At the tip of a robot wrist, this ring clamps the last reducer to the wrist body and carries the seal round the turning tool flange. Heights run outward along the tool axis from the bend axis: the body ends at 40 mm, a Ø60 stack of gear carrier and reducer flange fills 40 to 49, and the reducer's Ø49 housing goes on to 64, with six M3 holes on a 54 mm circle through the stack into the body. The tool flange is Ø40 and its face stands at 80 mm, the seal is 40 × 46 × 4, the reducer reacts with up to 18 N m, a gauge with one pin in a 4 mm hole in this ring and one in the tool flange's 5 mm pin hole must set the last axis to zero, and we build 1,500 a year for dusty, oily rooms.

Everything here is round and concentric, so I turn the nose from 6061 tube, bore side first, then drill, tumble and paint it. The bores, the clamped faces and the holes are masked from the paint, as the Ø49 has only some 0.03 mm of play.

The bore follows the stack: Ø60.4 as a skirt over both flanges, Ø49 as the pilot on the reducer's housing, Ø46 for the seal, and a lip of Ø41 that covers the seal. The nose ends at 73 mm, 7 mm short of the tool's face.

Six long M3 screws pass through nose, reducer flange and carrier, so one set clamps all three. Their heads sink 4 mm into the front face. The outside is Ø63.

Left dry, the joint between the nose and the reducer's flange would let oil creep down the screw holes, or up the 0.2 mm gap inside the skirt, to the Ø49 bore and the reducer's bearing. On the nose's face at 49 mm only 27 - 1.7 - 24.8 = 0.5 mm lies between a screw hole and the bore's chamfer, too little for an O-ring's groove. So I have that whole face coated thinly with liquid sealant before the nose goes on, which closes both ways.

The price is thin metal. Between each screw hole and the Ø49 bore stand 27 - 1.7 - 24.5 = 0.8 mm. The screws press the nose endways, so that wall carries little, but it needs care in drilling. A reamed 4 mm hole between two screws takes the gauge pin. In their 3.4 mm holes the screws let the nose turn by 0.2 / 27 rad, or 0.4°, either way. Undoing them also frees the reducer, whose housing can turn as far and takes the tool flange along. So before they are undone, the gauge goes in, and a dial indicator clamped to the wrist body is set against it. At refitting, the old sealant is cleaned off and the face coated afresh. While the coat is still wet, nose, reducer and flange are turned together, with the gauge in place, until the indicator reads the same. Then the screws are tightened at once and the axis's zero is stored anew.

The model, in FreeCAD:

```python
"""Wrist nose."""

import math
import FreeCAD as App
import Part
from FreeCAD import Vector

LEAD = 0.5  # lead-in chamfer of the gauge hole; the turned bores have 0.3
# tumbling breaks the edges of the counterbores and the outer groove
CLEARANCE = {3: 3.4, 4: 4.5, 5: 5.5, 6: 6.6, 8: 9}
ZERO_PIN = 4  # the gauge pin that sets an axis to zero, in a pair of holes or notches across the joint
BLOCK_END = 40
NOSE_R = 31.5
NOSE_END = 73


class TWIST_17:  # flat cup, with a crossed roller bearing behind it
    """A strain wave unit. z = 0 under its flange; the input side is +z."""
    flange = 60
    body = 49
    length = 18  # from the flange's seat to the output face
    screws = (6, 3, 54, 0)  # count, thread, circle, first angle


TWIST_SEAT = 49  # the nose's face at this height is coated with liquid sealant at fitting
TOOL_BOSS = 40


def polar(r, angle):
    return r * math.cos(math.radians(angle)), r * math.sin(math.radians(angle))


def circle_of(count, diameter, first=0):
    return [polar(diameter / 2, first + 360 * k / count) for k in range(count)]


def turned(profile):
    """A body of revolution about z, from (radius, z) corners."""
    points = [Vector(r, 0, z) for r, z in profile]
    face = Part.Face(Part.makePolygon(points + points[:1]))
    return face.revolve(Vector(0, 0, 0), Vector(0, 0, 1), 360)


def chamfered(profile, size=0.3):
    """The same anticlockwise profile with its square outer corners broken."""
    out = []
    for before, (r, z), after in zip(profile[-1:] + profile, profile, profile[1:] + profile[:1]):
        back, on = Vector(*before, 0) - Vector(r, z, 0), Vector(*after, 0) - Vector(r, z, 0)
        if r and abs(back.dot(on)) < 1e-6 and back.cross(on).z < 0 and min(back.Length, on.Length) > 2.5 * size:
            out += [(r + size * way.x / way.Length, z + size * way.y / way.Length) for way in (back, on)]
        else:
            out.append((r, z))
    return out


WRIST_FLANGE_R = TWIST_17.flange / 2
NOSE_LIP, NOSE_SCREW_SEAT, TWIST_OUTPUT = NOSE_END - 2, NOSE_END - 4, TWIST_SEAT + TWIST_17.length
NOSE = [
    (WRIST_FLANGE_R + 0.2, BLOCK_END + 0.4),
    (NOSE_R, BLOCK_END + 0.4),
    (NOSE_R, NOSE_END - 0.6),
    (NOSE_R - 0.6, NOSE_END),
    (TOOL_BOSS / 2 + 0.5, NOSE_END),
    (TOOL_BOSS / 2 + 0.5, NOSE_LIP),
    (23, NOSE_LIP),
    (23, TWIST_OUTPUT - 2.5),
    (TWIST_17.body / 2, TWIST_OUTPUT - 2.5),
    (TWIST_17.body / 2, TWIST_SEAT),
    (WRIST_FLANGE_R + 0.2, TWIST_SEAT),
]
NOSE_GROOVES = [(NOSE_R - 0.4, NOSE_END - 7, NOSE_END - 6.2)]

piece = turned(chamfered(NOSE))
tools = []
for r, start, end in NOSE_GROOVES:
    tools.append(turned([(r, start), (2 * r, start), (2 * r, end), (r, end)]))

# screw holes and their counterbores
count, thread, circle, first = TWIST_17.screws
for x, y in circle_of(count, circle, first):
    tools.append(Part.makeCylinder(CLEARANCE[thread] / 2, NOSE_SCREW_SEAT - TWIST_SEAT + 0.01, Vector(x, y, TWIST_SEAT)))
    tools.append(Part.makeCylinder(6 / 2, NOSE_END - NOSE_SCREW_SEAT + 0.01, Vector(x, y, NOSE_SCREW_SEAT)))

# zero hole, reamed
r, core = ZERO_PIN / 2, (ZERO_PIN - 0.2) / 2
depth = 5
drilled = depth + 0.8  # Depth of the drill's full diameter.
point = 140  # the drill's point angle
zero_hole = turned([
    (0, 0.01),
    (r + LEAD, 0.01),
    (r + LEAD, 0),
    (r, -LEAD),
    (r, -depth),
    (core, -depth),
    (core, -drilled),
    (0, -drilled - core / math.tan(math.radians(point / 2))),
])
tools.append(zero_hole.translated(Vector(0, circle / 2, NOSE_END)))  # a two-pin gauge joins it to the flange's pin hole

for tool in tools:
    piece = piece.cut(tool)

result = piece.removeSplitter()
Part.show(result)
```
